Something has to hold a 17 g motor in the open neck of a plastic gearbox, go on by hand without tools, and keep pulling the motor against its seat. Along the motor's axis from that seat, the motor is 25 mm long, with a tail boss 10 mm across and 2 mm long behind it. It is 15 mm over its two flats. Its solder tabs stand out of one flat, 11.6 mm apart, at 22.3 mm. The neck covers the first 11.5 mm and is 17.2 mm over its flats. On each flat of the neck a lug 6 mm wide has its holding face at 5.5 mm, with a lip whose underside is 9.8 mm from the axis. The lip reaches 1.4 mm toward the seat; with it the lug is 4.2 mm long, and its top is 10.9 mm from the axis. The number needed is 100,000 a year, from moulds with two side slides at most.

Holding by a steady pull, and fitting by hand, ask for something elastic. The strap is a U of clear TPU, 1 mm thick, that passes round the motor's back and hooks on both lugs.

It is moulded 0.4 mm short, so over the 19 mm from lug to back it is stretched by 2%. With a modulus of about 25 MPa the two legs would pull some 10 N if they had 20 mm² together all along. Beside the windows, over 5.2 mm, they have only 11.2 mm², which leaves some 9 N. The ring at the back, 3.4 mm² at its narrowest, stretches too: if the strap slides freely round the motor's corners, it also takes up its 0.1 mm of play on each flat, which leaves 0.3 mm of the 0.4 mm and some 4 N, less what the ring and the bars give by bending. Even 2 N would be over 10 times the motor's weight of 0.17 N. How much of this lasts is to be tested.

The legs are 10 mm wide and pass between the solder tabs with 0.8 mm on each side. Each ends in an eye 12.6 mm wide with a 5.2 by 7 mm window for the lug. The 2 mm bar at its end slips under the lip. At the back a 13.6 mm ring goes round the tail boss and keeps the strap central. The core forms the inside of the U, and a slide on each side forms a leg with its eye.

The part in FreeCAD (millimetres):

```python
"""Motor strap: x runs along the motor's axis toward its back, with the motor's seat at x = 25.8, and the flats face up and down z."""

import FreeCAD as App
import Part
from FreeCAD import Vector

BOX_FRONT = 25.8
NECK_END = 37.3
NECK_FLAT = 8.6
HOOK_X = 31.3
HOOK_TOP = 10.9
STRAP_T, STRAP_W, STRAP_RING_D = 1, 10, 13.6
STRAP_EYE, STRAP_BAR, STRAP_WINDOW = (9.2, 12.6), 2, (5.2, 7)
MOTOR_FLAT = 7.5
MOTOR_L = 25
TAIL_D = 10
CAP_EDGE_R = 1.5
STRAP_STRETCH = 0.4  # the strap is moulded so much short, and pulls the motor home
STRAP_END = BOX_FRONT + MOTOR_L - STRAP_STRETCH


def strap_section(grow=0.0):
    """The inside of the strap's U (grow = 0) or its outside: along the neck, over the can and round the end cap."""
    start, step, end = HOOK_X - STRAP_BAR, NECK_END + 1.2, STRAP_END + grow
    side = [(start, NECK_FLAT + 0.1 + grow), (step, NECK_FLAT + grow), (end, MOTOR_FLAT + 0.1 + grow)]
    points = [Vector(x, -STRAP_EYE[1], z) for x, z in [(x, -z) for x, z in side] + side[::-1]]
    face = Part.Face(Part.makePolygon(points + points[:1]))
    solid = face.extrude(Vector(0, 2 * STRAP_EYE[1], 0))
    # the two edges across the strap at the end cap
    edges = [e for e in solid.Edges
             if abs(e.CenterOfMass.x - end) < 0.01 and abs(e.CenterOfMass.y) < 0.01]
    return solid.makeFillet(CAP_EDGE_R + grow, edges)


def upright_block(x, length, width, radius=0.0):
    """A block from x on, centred on y and z, with its upright edges rounded."""
    block = Part.makeBox(length, width, 2 * HOOK_TOP, Vector(x, -width / 2, -HOOK_TOP))
    if radius:
        block = block.makeFillet(radius, [e for e in block.Edges if abs(e.CenterOfMass.z) < 0.01])
    return block


strap = strap_section(STRAP_T).cut(strap_section())

outline = upright_block(HOOK_X - STRAP_BAR, *STRAP_EYE, 1.5)
outline = outline.fuse(upright_block(HOOK_X, MOTOR_L, STRAP_W)).removeSplitter()
outline = outline.cut(upright_block(HOOK_X, *STRAP_WINDOW, 0.5))
strap = strap.common(outline)

ring_base, axis = Vector(STRAP_END, 0, 0), Vector(1, 0, 0)
strap = strap.fuse(Part.makeCylinder(STRAP_RING_D / 2, STRAP_T, ring_base, axis)).removeSplitter()
strap = strap.cut(Part.makeCylinder(TAIL_D / 2 + 0.1, STRAP_T, ring_base, axis))

result = strap.removeSplitter()
Part.show(result)
```
